The lower half of a toy robot's head holds a solar panel and its contacts, under a frame that closes it. Origin: middle of the ear axis; x aft, y sideways, z up.

- Panel 39 x 33 mm, centred on x = -2.5, underside at z = 7.6, on a foam pad of 14 x 24 x 3 mm.
- Ear caps, for 10.6 mm rounds, hold shell and frame together at y = ±19 to 22. Smaller caps, for 5 mm rounds, do so at x = 21.5, z = 8.8.
- On that second axis lie two contact springs, 4 mm across, from y = ±8.5 to 16.5. They are 10.5 mm long when free, with 7 coils of 0.5 mm phosphor bronze wire, and a 0.6 mm wire from the panel is soldered to the inner end of each. They must stay put until the frame is on.
- Blades of 2.8 x 0.5 mm, with a 1.3 mm hole centred 2.4 mm from a tip bevelled to 0.15 mm, push in from above, outside each spring, and should resist a 5 N pull.
- Neck jaws, 2.5 mm thick, grip 3.8 mm journals at (10.5, -6.5), from y = ±1.5, with 15 N mm.
- Two round eyes face forward.
- 200,000 a year; splashes.

Panel, pad and springs all go in from above, so the shell is an open tub of black ABS with 1.3 mm walls. It is moulded in one piece, with a slide for the eyes, which are cups 10.4 mm across.

Two ribs end at z = 5.5. That leaves 2.1 mm for the 3 mm pad, which presses the panel up against the frame. The ears are the lower halves of 10.6 mm rounds, and the small caps get 5 mm rounds in the same way.

Each spring lies in a 4.3 mm trough, whose ends rise above the spring's axis and keep it in. A groove leads the blade down behind the coil. There the spring presses the blade's hole over a pip 0.35 mm high, and I estimate that it holds 8 N.

The journals stand on a 3 mm blade under the chin, with a bead at each end for the jaws. Windows above them let the mould form their tops.

CAD program (CadQuery, mm):

```python
"""Head shell."""

import math
import cadquery as cq

DRAFT = 1
WALL_DRAFT = 0.5
LEAD_IN = 0.3
NECK_T = 2.5
TRUNNION_D, TRUNNION_BEAD, BEAD_L = 3.8, 4.1, 0.9
BLADE_T = 3
BLADE_END = 5.2
HEAD_PIVOT = (10.5, -6.5)
FRAME_TOP = 10
FRAME_HALF = 19
FRAME_T = 1.2
WINDOW_X = -2.5
SHELL_HALF, SHELL_WALL, FACE_X, CHIN_Z = 15, 1.3, -13, -3.8
EYE_Y, EYE_Z, EYE_D, EYE_L = 8.2, 2, 10.4, 4.5
EAR_BOSS = 10.6
EAR_BORE = 8.2
EAR_L = 3
BARREL_X = 21.5
BARREL_Z = FRAME_TOP - FRAME_T
BARREL_D = 7.2
BARREL_BOSS = 5
GAP_TO = 17
SPRING_SEAT = 4.3
SEAT_T = 1
SPRING_L = 8
TERMINAL_T = 0.5
TERMINAL_W = 2.8
TERMINAL_TIP = 2.4
SLOT_W = TERMINAL_W + 0.2
LEDGE = 0.4
PIP_W, PIP_L, PIP_H, PIP_CATCH = 0.8, 1, 0.35, 50
PANEL_BOARD = 1.2
SPONGE_L, SPONGE_W, SPONGE_T, SPONGE_SQUEEZE = 14, 24, 3, 0.9
PANEL_Z = BARREL_Z - PANEL_BOARD
SHELL_RIM = [(FACE_X, PANEL_Z - 0.1), (17.3, PANEL_Z - 0.1), (17.7, BARREL_Z)]
SPRING_Y = GAP_TO - TERMINAL_T - SPRING_L
PIP_CORNER = PIP_H / math.tan(math.radians(PIP_CATCH)) - PIP_L / 2


def flared_block(x, y, z, length, width, height):
    """A block that stands on a length by width floor at z, with draft that opens it upwards."""
    spread = 2 * height * math.tan(math.radians(DRAFT))
    return (
        cq.Workplane("YX", origin=(x, y, z + height))
        .rect(width + spread, length + spread)
        .extrude(height, taper=DRAFT)
    )


def trunnions():
    """A pair of plain journals along y. The neck's jaws snap over the bead at each end, which keeps them on"""
    r, bead, end = TRUNNION_D / 2, TRUNNION_BEAD / 2, BLADE_T / 2 + NECK_T
    half = [(r, end + 0.05), (bead, end + 0.15), (bead, end + 0.3), (r - LEAD_IN, end + BEAD_L), (0, end + BEAD_L)]
    return (
        cq.Workplane("XY")
        .polyline(half + [(x, -y) for x, y in reversed(half)])
        .close()
        .revolve(360, (0, 0, 0), (0, 1, 0))
    )


def beyond(line, reach=60):
    """All that lies over a line of (x, z) points that runs along the head."""
    corners = [(-reach, line[0][1]), *line, (reach, line[-1][1]), (reach, reach), (-reach, reach)]
    return cq.Workplane("XZ", origin=(0, reach, 0)).polyline(corners).close().extrude(2 * reach)


def across(x, z, d, end):
    """A round that runs right through the head, out to y = end on each side."""
    return cq.Workplane("XZ", origin=(x, end, z)).circle(d / 2).extrude(2 * end)


def half_across(x, z, d, start, end):
    """The lower half of a round on each side of the head, from y = start to end; from 0, it runs right through."""
    half = (
        cq.Workplane("XZ", origin=(x, end, z))
        .moveTo(-d / 2, 0)
        .threePointArc((0, -d / 2), (d / 2, 0))
        .close()
    )
    if not start:
        return half.extrude(2 * end)
    return half.extrude(end - start).mirror("XZ", union=True)


def spring_seats():
    """Both ends of each spring's trough rise over its axis, so that the spring stays in until the frame is on.
    The outer one is grooved for the blade: the coil waits on the two ledges, and the blade's bevel slips under it"""
    r = SPRING_SEAT / 2
    lean = r * math.tan(math.radians(DRAFT))
    return (
        cq.Workplane("YZ", origin=(BARREL_X - r, 0, BARREL_Z))
        .polyline([(SPRING_Y - SEAT_T, 0), (SPRING_Y, 0), (SPRING_Y - lean / 2, r / 2), (SPRING_Y - SEAT_T / 2, r), (SPRING_Y - SEAT_T + lean, r)])
        .close()
        .polyline([(GAP_TO - LEDGE, 0), (GAP_TO + SEAT_T, 0), (GAP_TO + SEAT_T - lean, r), (GAP_TO + LEAD_IN, r), (GAP_TO - LEDGE + lean / 2, r / 2)])
        .close()
        .extrude(2 * r)
        .intersect(across(BARREL_X, BARREL_Z, SPRING_SEAT - 0.1, FRAME_HALF))
        .mirror("XZ", union=True)
    )


def blade_grooves():
    """Each blade runs down a groove and stops on its floor; the cavity reaches up to the pip through a drain there."""
    y = GAP_TO - SEAT_T / 2
    return (
        cq.Workplane("XY", origin=(BARREL_X, y, BARREL_Z))
        .rect(SLOT_W, SEAT_T)
        .extrude(-TERMINAL_TIP - 0.1)
        .union(flared_block(BARREL_X, y, BARREL_Z, SLOT_W, SEAT_T, BARREL_D / 2))
        .union(drain())
        .mirror("XZ", union=True)
    )


def drain():
    return (
        cq.Workplane("XY", origin=(BARREL_X, GAP_TO - SEAT_T / 2, BARREL_Z + PIP_CORNER))
        .rect(PIP_W + 0.4, SEAT_T)
        .extrude(-BARREL_D / 2)
    )


def pips():
    """A blade's tip rides up the ramp, and the spring then drops its hole over the pip; the steep side holds 8 N"""
    return (
        cq.Workplane("YZ", origin=(BARREL_X - PIP_W / 2, 0, BARREL_Z))
        .polyline([(GAP_TO, -PIP_L / 2), (GAP_TO + SEAT_T / 4, 0), (GAP_TO + SEAT_T / 4, PIP_L / 2), (GAP_TO, PIP_L / 2), (GAP_TO - PIP_H, PIP_CORNER)])
        .close()
        .extrude(PIP_W)
        .mirror("XZ", union=True)
    )


def head_tub(inset, top):
    """The head shell's body up to z = top, or the room that lies inset within it."""
    lean = math.tan(math.radians(DRAFT))
    profile = (
        cq.Workplane("XZ", origin=(0, FRAME_HALF, 0))
        .polyline([(FACE_X, CHIN_Z), (6, CHIN_Z), (BARREL_X - 1, 5), (BARREL_X - 0.7, 20), (FACE_X - 0.5, 20)])
        .close()
    )
    if inset:
        profile = profile.offset2D(-inset, "intersection")
    tub = profile.extrude(2 * FRAME_HALF).edges("|Y").edges("<Z").fillet(1.6 - inset)
    section = (
        cq.Workplane("YZ", origin=(-2 * BARREL_X, 0, 0))
        .polyline([(way * (SHELL_HALF - inset + (z - BARREL_Z) * lean), z) for way, z in ((-1, CHIN_Z), (1, CHIN_Z), (1, top), (-1, top))])
        .close()
        .extrude(4 * BARREL_X)
    )
    return tub.intersect(section)


def trunnion_windows():
    """The core reaches down through these to form the tops of the trunnions."""
    width = NECK_T + BEAD_L + 0.4
    return flared_block(
        HEAD_PIVOT[0], (BLADE_T + width) / 2, HEAD_PIVOT[1],
        TRUNNION_BEAD + 0.6, width, FRAME_TOP - HEAD_PIVOT[1],
    ).mirror("XZ", union=True)


def ear_gaps():
    """The head shell's side walls are open over the trough that carries the ears."""
    return (
        cq.Workplane("YX", origin=(0, 0, FRAME_TOP))
        .rarray(2 * (SHELL_HALF + 7), 1, 2, 1)
        .rect(20, EAR_BOSS + 2)
        .extrude(FRAME_TOP, taper=3)
    )


seat = PANEL_Z - SPONGE_T + SPONGE_SQUEEZE

# runs right across, and ends in the lower halves of the ear bosses
trough = half_across(0, 0, EAR_BOSS, 0, FRAME_HALF + EAR_L)

# two ribs carry the sponge
ribs = (
    cq.Workplane("XY", origin=(WINDOW_X, 0, -EAR_BOSS / 2))
    .rarray(1, SPONGE_W / 2, 1, 2)
    .rect(SPONGE_L, SHELL_WALL)
    .extrude(seat + EAR_BOSS / 2, taper=WALL_DRAFT)
)
room_end = (
    cq.Workplane("XZ", origin=(SHELL_RIM[1][0], 30, PANEL_Z - 0.1))
    .polyline([(-9, -30), (60, -30), (60, 30), (9, 30)])
    .close()
    .extrude(60)
)
room = (
    head_tub(SHELL_WALL, PANEL_Z - 0.1)
    .union(across(0, 0, EAR_BORE, FRAME_HALF + EAR_L))
    .cut(ribs)
    .cut(room_end)
)

blade = (
    cq.Workplane("XZ", origin=(HEAD_PIVOT[0], BLADE_T / 2, HEAD_PIVOT[1]))
    .moveTo(-BLADE_END / 2, 0)
    .threePointArc((0, -BLADE_END / 2), (BLADE_END / 2, 0))
    .lineTo(BLADE_END / 2 + 0.3, 8)
    .lineTo(-BLADE_END / 2 - 0.3, 8)
    .close()
    .extrude(BLADE_T)
)

# each eye is a cup with a raised lens
eyes = (
    cq.Workplane("ZY", origin=(FACE_X + 0.5, 0, EYE_Z))
    .rarray(1, 2 * EYE_Y, 1, 2)
    .circle(EYE_D / 2)
    .extrude(EYE_L + 0.5, taper=DRAFT)
)
cups = (
    cq.Workplane("YZ", origin=(FACE_X - EYE_L, 0, EYE_Z))
    .rarray(2 * EYE_Y, 1, 2, 1)
    .circle(EYE_D / 2 - 1.2)
    .extrude(EYE_L - 0.5, taper=DRAFT)
)
lenses = (
    cq.Workplane("ZY", origin=(FACE_X - 0.5, 0, EYE_Z))
    .rarray(1, 2 * EYE_Y, 1, 2)
    .circle(2.6)
    .extrude(1.2, taper=30)
)

# ways for the panel's wires
wire_ways = (
    cq.Workplane("XY", origin=(BARREL_X - 3.5, 0, BARREL_Z))
    .rarray(1, 2 * (SPRING_Y + 1), 1, 2)
    .box(5, 1.6, 4.4)
)

shell = (
    head_tub(0, FRAME_TOP)
    .cut(beyond(SHELL_RIM))
    .union(trough)
    .union(blade)
    .union(eyes)
    .cut(room)
    .cut(ear_gaps())
    .cut(cups)
    .union(lenses)
    .union(half_across(BARREL_X, BARREL_Z, BARREL_D, 0, FRAME_HALF))
    .union(half_across(BARREL_X, BARREL_Z, BARREL_BOSS, FRAME_HALF, FRAME_HALF + EAR_L))
    .cut(half_across(BARREL_X, BARREL_Z, SPRING_SEAT, SPRING_Y, GAP_TO - LEDGE))
    .cut(half_across(BARREL_X, BARREL_Z, SPRING_SEAT, 0, SPRING_Y - 1.4))
    .cut(wire_ways)
    .cut(trunnion_windows())
    .union(trunnions().translate((HEAD_PIVOT[0], 0, HEAD_PIVOT[1])))
    .union(spring_seats())
    .cut(blade_grooves())
    .union(pips())
)

result = shell
```
